On a pallet truck a vertical ram lifts the fork frame from above. This part carries the ram's force from the socket on top of the ram to the frame's head.

Datum: ram axis (x = 0) and floor, forks down.
- Socket: round steel, 60 mm across, from 562 to 636 mm high, welded to this part.
- Head: starts at x = 128 mm, top face at 626 mm and 76 mm wide there, welded to this part.
- A 6 mm floor plate, from 572 to 578 mm high, will be welded in underneath and reaches from socket to head.
- Load: 11.5 kN upward at the ram axis, when the relief valve opens.
- Room: the tiller steers to both sides, so stay within 50 mm of the centreline.
- Indoor use, 200 a year.

The ram's force bends this part most where it meets the head: 11.5 kN × 128 mm = 1.47 kN·m. A flat plate is weak in that direction, so I fold a channel from 4 mm S355, open downward, and let the floor plate close it into a box. At the head that box, with its rounded top corners, has a section modulus of about 15,500 mm³, which gives 95 MPa.

The channel widens from 46 mm at the socket to 76 at the head, following the bending moment and meeting the head flush. Its sides deepen from 48 to 54 mm, so that they reach the floor plate along their whole length. The top is cut to a 30 mm radius and fits round the socket for the weld.

Laser cutting and two bends of 8 mm inside radius make it in one piece. The deep, narrow channel needs a gooseneck punch. It is powder coated with the welded frame.

CAD program (FreeCAD, mm):

```python
"""Neck."""

from math import hypot
import FreeCAD as App
import Part
from FreeCAD import Vector

FRAME_T, FRAME_R = 4, 8
HEAD_X = (128, 203)
HEAD_TOP = 626
HEAD_HALF = 38
NECK_HALF = 23
SOCKET_D = 60

bend = FRAME_R + FRAME_T
a, b = (SOCKET_D / 2 - 2, NECK_HALF - bend), (HEAD_X[0], HEAD_HALF - bend)
run = hypot(b[0] - a[0], b[1] - a[1])


def plate(points, z):
    """Sheet of thickness FRAME_T on the outline, from z up."""
    outline = [Vector(x, y, z) for x, y in points]
    wire = Part.makePolygon(outline + outline[:1])
    return Part.Face(wire).extrude(Vector(0, 0, FRAME_T))


sheet = plate([a, (a[0], -a[1]), (b[0], -b[1]), b], HEAD_TOP - FRAME_T)
socket = Part.makeCylinder(SOCKET_D / 2, FRAME_T, Vector(0, 0, HEAD_TOP - FRAME_T))

# x runs along the bent edge, y down, z inward
edge = App.Placement(
    Vector(a[0], -a[1], HEAD_TOP),
    App.Rotation(
        Vector(b[0] - a[0], a[1] - b[1], 0),
        Vector(0, 0, -1),
        Vector(b[1] - a[1], b[0] - a[0], 0),
        "XZY",
    ),
)
root = Part.makePlane(run, FRAME_T).revolve(Vector(0, bend, 0), Vector(1, 0, 0), 90)
root.Placement = edge
web = plate(
    [(-2.7, bend), (run + 1.1, bend), (run + 1.1, bend + 42), (-2.7, bend + 36)],
    -bend,
)
web.Placement = edge
flange = web.fuse(root)

mirrored = flange.mirror(Vector(0, 0, 0), Vector(0, 1, 0))
result = sheet.cut(socket).fuse(flange).fuse(mirrored).removeSplitter()
Part.show(result)
```
